We need 2,000 brackets a year to clamp a display inside a plastic hood, carry its processor board and tie the hood to two steel legs (x from the rear face, y from the centreline, z from the bench). The display's back slopes from x 36.2, z 147.0 down to x 99.4, z 124.0, with a cable socket 10 wide near x 91; the hood has M3 bosses at x 24.2, y ±48, z 149.0 and x 107.6, y ±28, z 123.4, and 8 mm posts to clear at x 54 and 102, y ±67.5. The legs' front faces, y 38 to 68, stand at x 16.5 with M3 at y ±46 and ±60, z 140, where a leaning hand pulls forward with 240 N in all; the board's holes lie at y ±40, x 42.5, z 140.5 and x 64.1, z 132.6, and its leads come from behind.

The bracket has to be stiff, thin and threaded, which suits 1.5 mm galvanised steel, laser-cut and bent, with clinched nuts and standoffs.

The middle lies flat on the display's back. Bends of 20° at either end make level tabs, so all four hood screws go in vertically. At the rear two tails turn down against the legs. They are 30 wide, as wide as the legs' flat faces, because they take the whole pull: 240 N x 8 mm between screws and bend, over two tails with 16.2 mm³ together across their nut holes, is about 119 MPa. The hood's weight and load add to this, so the tails need a load test.

Between the tails a 76 mm notch leaves the board's sockets open to the back. A 24 x 20 window lets the display's flat cable through to the board. Ahead of the tails the plate narrows to 116, to pass between the posts.

CAD program (build123d, mm):

```python
"""Screen bracket. Clamps the display, carries the processor board, and ties the head to the chassis legs"""

from math import radians, tan
from build123d import *

HALF = 80
WALL = 3
DRAFT = 1
HEAD_X, HEAD_Z, SLOPE = 22, 134, 20
CROWN = 26
FAR = 300  # beyond the plate's front end
CLEAR_D = 3.4
SHEET, BEND_R, CORNER_R, CLINCH_D = 1.5, 1.5, 3, 4.2
CHASSIS_T = 2
FLARE_R = 8
CHASSIS_HALF = 60
LEG_X = 14.5
LEG_Y = 38
LEG_FACE, LEG_EDGE = LEG_X + CHASSIS_T, CHASSIS_HALF + FLARE_R
BRACKET_HALF, BRACKET_US, BRACKET_TAB, TAIL_Z, NOTCH_U, SHOULDER_U = 58, (3, 78), 11, 134, 10, 18
CABLE_WINDOW_U, CABLE_WINDOW = 60, (24, 20)
DISPLAY = (67.2, 105.5, 4.5)
GASKET_SET = 1.4
PROCESSOR_U = 23
PROCESSOR_POST = 4
PROCESSOR_HOLES = [(x, y) for x in (-6, 17) for y in (-40, 40)]
UP, DOWN, FORE, AFT, SIDES = (0, 0, 1), (0, 0, -1), (1, 0, 0), (-1, 0, 0), (-1, 1)
HEAD = Plane((HEAD_X, 0, HEAD_Z)).rotated((0, SLOPE, 0))  # u runs down the slope, n out of the screen


def lean(height, angle=DRAFT):
    return height * tan(radians(angle))


def head_point(u, y, n):
    return HEAD.from_local_coords((u, y, n))


def seats(way, points):
    """Places whose z axis points the given way: for a screw, from the joint face toward its head."""
    return [Location(p, (0, {UP: 0, DOWN: 180, FORE: 90, AFT: -90}[way], 0)) for p in points]


GLASS_N = CROWN - WALL - GASKET_SET
BRACKET_N = GLASS_N - DISPLAY[2]
REAR_KNEE, FRONT_KNEE = (head_point(u, 0, BRACKET_N) for u in BRACKET_US)
PROCESSOR_PLACE = HEAD.location * Location((PROCESSOR_U, 0, BRACKET_N - PROCESSOR_POST), (180, 0, 0))
BRACKET_SEATS = seats(DOWN, [knee + (x, s * y) for knee, x, y in ((REAR_KNEE, -6.5, 48), (FRONT_KNEE, 6.5, 28)) for s in SIDES])
TAIL_SEATS = seats(AFT, [(LEG_FACE, s * y, TAIL_Z + 6) for y in (46, 60) for s in SIDES])
PROCESSOR_SEATS = [PROCESSOR_PLACE * Pos(p) for p in PROCESSOR_HOLES]


def outline(corners):
    """A polygon; a corner with a third number is rounded to that radius."""
    with BuildSketch() as shape:
        Polygon(*dict.fromkeys(c[:2] for c in corners), align=None)
        for x, y, radius in (c for c in corners if len(c) == 3):
            fillet(shape.vertices().sort_by_distance((x, y))[0], radius)
    return shape.sketch


def across(corners, half=150, grow=0):
    """A side outline drawn out to both sides."""
    with BuildPart() as prism:
        with BuildSketch(Plane.XZ):
            add(outline(corners))
            if grow:
                offset(amount=grow, kind=Kind.INTERSECTION)
        extrude(amount=half, both=True)
    return prism.part


(x1, _, z1), (x2, _, z2) = REAR_KNEE, FRONT_KNEE
x0, x3, outer, mitre = LEG_FACE, x2 + BRACKET_TAB, BEND_R + SHEET, lean(SHEET, SLOPE / 2)
with BuildPart() as bracket:
    add(across([(x0, TAIL_Z), (x0 + SHEET, TAIL_Z), (x0 + SHEET, z1 - SHEET, BEND_R), (x1 - mitre, z1 - SHEET, BEND_R),
                (x2 - mitre, z2 - SHEET, outer), (x3, z2 - SHEET), (x3, z2), (x2, z2, BEND_R), (x1, z1, outer),
                (x0, z1, outer)], LEG_EDGE))
    with Locations(BRACKET_SEATS):
        Cylinder(CLEAR_D / 2, 4 * SHEET, mode=Mode.SUBTRACT)
    with Locations(TAIL_SEATS + PROCESSOR_SEATS):
        Cylinder(CLINCH_D / 2, 3 * PROCESSOR_POST, mode=Mode.SUBTRACT)
    with BuildSketch(HEAD.offset(BRACKET_N)), Locations((CABLE_WINDOW_U, 0)):
        RectangleRounded(*CABLE_WINDOW, CORNER_R)
    extrude(amount=-SHEET, mode=Mode.SUBTRACT)
    with BuildSketch(HEAD), Locations((NOTCH_U, 0)):  # the notch lays the board's sockets open to the back
        RectangleRounded(40, 2 * LEG_Y, CORNER_R, align=(Align.MAX, Align.CENTER))
    with BuildSketch(HEAD):  # the tails are as wide as the legs; the plate passes between the hood's posts
        add(outline([(SHOULDER_U, BRACKET_HALF, CORNER_R), (FAR, BRACKET_HALF), (FAR, HALF), (SHOULDER_U, HALF)]))
        mirror(about=Plane.XZ)
    extrude(amount=CROWN, both=True, mode=Mode.SUBTRACT)

result = bracket.part
```
